The wing of a small unmanned aircraft has a spar of two carbon strips. This piece joins the strips over a short length and carries the shear between them.

Datum: the aircraft's middle and the wing's chord plane.

- The strips' inner faces lie at heights of -6.0 and +20.0 mm; allow 0.1 mm of glue at each.
- Inboard, the piece meets a solid rib whose face is at 327 mm; from there two cheeks, 3.2 mm apart, lap its sides for 12 mm. Outboard, it meets a sleeve that ends at 482.5 mm.
- Two 3 mm ribs cross it at 390 and 470 mm. They are already in place when it is lowered from above, and each has a slot 3.2 mm wide, open at the top down to height 7.
- Shear is 140 N at 4 g.
- It is closed inside the wing, in the dry.
- 160 a year.

The piece is flat and loaded in its own plane, so I cut it by laser from 3 mm plywood, which fits the cheeks and slots with room for glue and bonds well to carbon, nylon and the ribs.

It is 155.3 mm long and 25.8 mm high, which leaves 0.1 mm for glue all round. Since it comes down over the ribs, its two slots open at the bottom. They are 3.2 mm wide and end at height 7.1, so web and rib each give up about half their height and lock together.

The weakest section is above a slot, where 12.8 mm remains: 140 N / (12.8 x 3) = 3.6 MPa on average. The glued rib fills the slot and helps. Lightening holes would save next to nothing on so short a piece, so there are none.

The model, in build123d:

```python
"""End spar web."""

import math
from functools import cache
from build123d import *

SEAM_Y = 635
ROOT_CHORD = 250
WING_THICK, WING_CAMBER, EDGE = 0.12, 0.03, 1.6  # of the chord; trailing edge in mm
SKIN = 0.4
LINING = 3
LINING_NOSE = 0.04
GLUE = 0.1
SPAR_X, CAP_W, CAP_T, PLY, REAR_PLY = -75, 12, 1.5, 3, 4
CENTRE_RIB_Y = (105, 210, 390, 470)
WEB_HOLE = (13, 8)
SADDLE_RIB_T = 14
PYLON_RIB_T = 9
JOINER_ARM = 150
JOINER_Z = 7
FLAP_CHORD = 50
FLAP_NOSE = 2.6
BOOM_Y = 320
HULL = 0.8
CUT = Mode.SUBTRACT


def block(xs, ys, zs):
    """A box between two values on each axis."""
    (x0, x1), (y0, y1), (z0, z1) = sorted(xs), sorted(ys), sorted(zs)
    return Solid.make_box(x1 - x0, y1 - y0, z1 - z0, Plane((x0, y0, z0)))


def around(half, middle=0):
    return (middle - half, middle + half)


def prism(face):
    return Solid.extrude(Pos(0, 0, -40) * face, (0, 0, 80))


def girth(rows, x, wall=0):
    """Half width, bottom and top of a smooth body at x, or of the room inside its wall."""
    rates = [[(q - p) / (b[0] - a[0]) for p, q in zip(a[1:], b[1:])] for a, b in zip(rows, rows[1:])]
    slopes = [rates[0], *([2 * p * q / (p + q) if p * q > 0 else 0 for p, q in zip(a, b)] for a, b in zip(rates, rates[1:])), rates[-1]]
    k = min(max(sum(row[0] <= x for row in rows) - 1, 0), len(rows) - 2)
    h = rows[k + 1][0] - rows[k][0]
    t, sizes = (x - rows[k][0]) / h, []
    for a, b, p, q, way in zip(rows[k][1:], rows[k + 1][1:], slopes[k], slopes[k + 1], (-1, 1, -1)):
        size = (1 + 2 * t) * (1 - t) ** 2 * a + t * (1 - t) ** 2 * h * p + t * t * (3 - 2 * t) * b + t * t * (t - 1) * h * q
        slope = 6 * t * (t - 1) * (a - b) / h + (1 - t) * (1 - 3 * t) * p + t * (3 * t - 2) * q
        sizes.append(size + way * wall * math.hypot(1, slope))
    return sizes


@cache
def body(rows, wall=0, past=1):
    """A smooth body along x through elliptic rows, which runs so many sections past its ends; with wall, the room inside it."""
    start, length = rows[0][0], rows[-1][0] - rows[0][0]
    count, wires = round(length / 12), []
    for x in (start + length * i / count for i in range(-past, count + 1 + past)):
        half, low, high = girth(rows, x, wall)
        turns = [k * math.pi / 12 for k in range(-6, 18)]
        points = [(x, half * math.sin(a), (low + high) / 2 - (high - low) / 2 * math.cos(a)) for a in turns]
        wires.append(Wire([Edge.make_spline(points, periodic=True, parameters=list(range(25)))]))
    return Solid.make_loft(wires)


class Foil:
    """A straight-tapered panel of four-digit aerofoils: chord toward -x, span along y. side is 1 above and -1 below; inset is measured inward."""

    def __init__(self, chord, thick, camber=0, taper=0, sweep=0, edge=EDGE, lining=LINING):
        self.inner = SKIN + lining + 2 * GLUE  # the inset of what is bonded inside the sandwich
        self.root, self.thick, self.camber, self.taper, self.sweep, self.edge = chord, thick, camber, taper, sweep, edge

    def chord(self, y):
        return self.root - self.taper * y

    def nose(self, y):
        return -self.sweep * y

    def hinge(self, y):
        return self.nose(y) - self.chord(y) + FLAP_CHORD

    def web(self, y):
        """The front face of the rear web."""
        return self.hinge(y) + FLAP_NOSE + REAR_PLY

    def point(self, u, y, side, inset=0):
        def bare(u):
            half = 5 * self.thick * (0.2969 * u ** 0.5 - 0.126 * u - 0.3516 * u ** 2 + 0.2843 * u ** 3 - 0.1036 * u ** 4)  # NACA law
            mean = self.camber * (1 - ((u - 0.4) / (0.4 if u < 0.4 else 0.6)) ** 2)
            return self.nose(y) - self.chord(y) * u, self.chord(y) * (mean + side * half) + side * u * self.edge / 2

        (x, z), (x1, z1) = bare(u), bare(u + 1e-9)
        run = math.hypot(x1 - x, z1 - z)
        return Vector(x - side * inset * (z1 - z) / run, y, z + side * inset * (x1 - x) / run)

    def z(self, x, y, side, inset=0):
        low, high = 0.001, 1
        for _ in range(22):
            u = (low + high) / 2
            low, high = (u, high) if self.point(u, y, side, inset).X > x else (low, u)
        return self.point(u, y, side, inset).Z

    def points(self, y, side, inset=0, first=0, last=1):
        return [self.point(first + (last - first) * (1 - math.cos(k * math.pi / 40)), y, side, inset) for k in range(21)]

    @staticmethod
    def wire(*curves):
        """Curves through lists of points, each joined to the next by a line."""
        edges = []
        for curve, following in zip(curves, curves[1:] + curves[:1]):
            if len(curve) > 1:
                edges.append(Edge.make_spline(curve, parameters=list(range(len(curve)))))
            edges.append(Edge.make_line(curve[-1], following[0]))
        return Wire(edges)

    def section(self, y, inset=0, last=1):
        return self.wire(self.points(y, -1, inset, last=last)[:0:-1] + self.points(y, 1, inset, last=last))

    def solid(self, y0, y1, inset=0, last=1):
        return Solid.make_loft([self.section(y, inset, last) for y in (y0, y1)], ruled=True)

    def cell(self, y, inset):
        """The room inside the sandwich, from its blunt nose to past the rear web."""
        return self.wire(self.points(y, -1, inset, LINING_NOSE, 0.82)[::-1], self.points(y, 1, inset, LINING_NOSE, 0.82))

    def room(self, y0, y1, inset):
        return Solid.make_loft([self.cell(y, inset) for y in (y0, y1)], ruled=True)

    def half(self, y0, y1, side, inset=0, skirt=1):
        """What lies between one surface and the chord plane, with a drafted skirt beyond that plane."""
        wires = []
        for y in (y0, y1):
            curve = self.points(y, side, inset, last=1 - inset / self.chord(y))
            wires.append(self.wire(curve, [Vector(curve[-1].X - skirt / 10, y, -side * skirt)], [Vector(curve[0].X + skirt / 10, y, -side * skirt)]))
        return Solid.make_loft(wires, ruled=True)

    def layer(self, face, side, outer, inner):
        """The plate between two insets of one surface, inside a face in plan."""
        box = face.bounding_box()
        wires = [self.wire(self.points(y, side, outer, 0.06, 0.97), self.points(y, side, inner, 0.06, 0.97)[::-1]) for y in (box.min.Y - 1, box.max.Y + 1)]
        return Solid.make_loft(wires, ruled=True) & prism(face)

    def cap(self, y, side):
        """The height of a spar cap's outer face."""
        return side * min(side * self.z(x, y, side, SKIN + GLUE) for x in around(CAP_W / 2, SPAR_X))

    def under_cap(self, y, side):
        return self.cap(y, side) - side * (CAP_T + GLUE)


CENTRE = Foil(ROOT_CHORD, WING_THICK, WING_CAMBER)
SLEEVE_END = JOINER_ARM + 2.5


def plate(sketch, plane, thickness):
    """A flat piece, centred on its plane."""
    with BuildPart() as piece:
        with BuildSketch(plane):
            add(sketch)
        extrude(amount=thickness / 2, both=True)
    return piece.part


def spar_web(foil, y0, y1, ribs, holes=()):
    """Stands between the caps, slotted from below for the ribs."""
    with BuildSketch() as plan:
        Polygon(*[(y, foil.under_cap(y, side)) for y, side in ((y0, -1), (y1, -1), (y1, 1), (y0, 1))], align=None)
        for y in ribs:
            with Locations((y, JOINER_Z + GLUE - 15)):
                Rectangle((PLY if y else PYLON_RIB_T) + 2 * GLUE, 30, mode=CUT)
        for y in holes:
            with Locations((y, JOINER_Z)):
                SlotOverall(*WEB_HOLE, mode=CUT)
    return plate(plan.sketch, Plane.YZ, PLY)


@cache
def make_end_spar_web():
    """From a saddle rib to the joiner's sleeve."""
    return spar_web(CENTRE, BOOM_Y + SADDLE_RIB_T / 2 + GLUE, SEAM_Y - SLEEVE_END - GLUE, [y for y in CENTRE_RIB_Y if y > BOOM_Y])


def lining(rows, xs, zs=(-130, 30), ys=(-70, 70), inset=0):
    """A slice of the room inside a hull, one bond line from it."""
    return body(rows, HULL + GLUE + inset) & block(xs, ys, zs)


result = make_end_spar_web()
```
